- Role: carry the thin steel roof of a van's cargo box between its two side walls.
- Datum: the roof sheet's underside, on the van's centreline.
- Side neighbours: steel rails, 50 mm square with edges rounded to 4 mm, their inner faces 700 mm left and right, their tops level with the datum.
- Above: 0.8 mm roof sheet. Five bows stand 550 mm apart, and two sheets meet over the middle one.
- Load: snow at 1 kN/m², so 770 N spread along each bow.
- Below is load space, and every millimetre of depth costs headroom.
- Condensation inside; sun and rain above.
- 2,500 a year.

Headroom pulls one way and snow the other, so I look for a shallow tube that carries 770 N over 1,400 mm without much sag. Taken as simply supported, the moment is 770 x 1.4 / 8 = 135 N m.

Square S235 tube of 30 x 30 x 1.5 mm has 1.47 cm³, which gives 92 MPa and about 6 mm of sag. Welded ends will make both smaller.

The flat top is as useful as the strength: where two roof sheets meet, each gets 12 mm of flat to lie on and be welded to. The 1.5 mm wall suits a weld to 0.8 mm sheet better than a heavy section would.

The piece is sawn square to 1,400 mm and fits between the rails with its top flush. It has no holes, and a weld all round each end closes it against its rail, so condensation stays out. Along the top the rail's rounded edge leaves a groove, 0.9 mm wide at the bore and 4 mm at the surface: the weld must fill it, and is ground flush before the roof goes on. It is painted with the box.

CAD program (FreeCAD, mm):

```python
"""Roof bow. It lies along y, with z up; the origin is its middle, 15 mm below the roof sheet's underside."""

import FreeCAD as App
import Part
from FreeCAD import Vector

LIGHT_WALL = 1.5
BOX_Y = 750
POST = 50
INNER_W = 2 * (BOX_Y - POST)


def rounded_bar(w, h, length, r):
    """Bar about the origin, along y, with its four long edges rounded."""
    bar = Part.makeBox(w, length, h, Vector(-w / 2, -length / 2, -h / 2))
    long_edges = [e for e in bar.Edges if e.BoundBox.YLength > length / 2]
    return bar.makeFillet(r, long_edges)


def tube(w, h, wall_t, length, r=None):
    """Rectangular tube about the origin, along y."""
    r = r or 2 * wall_t
    outer = rounded_bar(w, h, length, r)
    inner = rounded_bar(w - 2 * wall_t, h - 2 * wall_t, length, r - wall_t)
    return outer.cut(inner)


bow = tube(30, 30, LIGHT_WALL, INNER_W)

result = bow
Part.show(result)
```
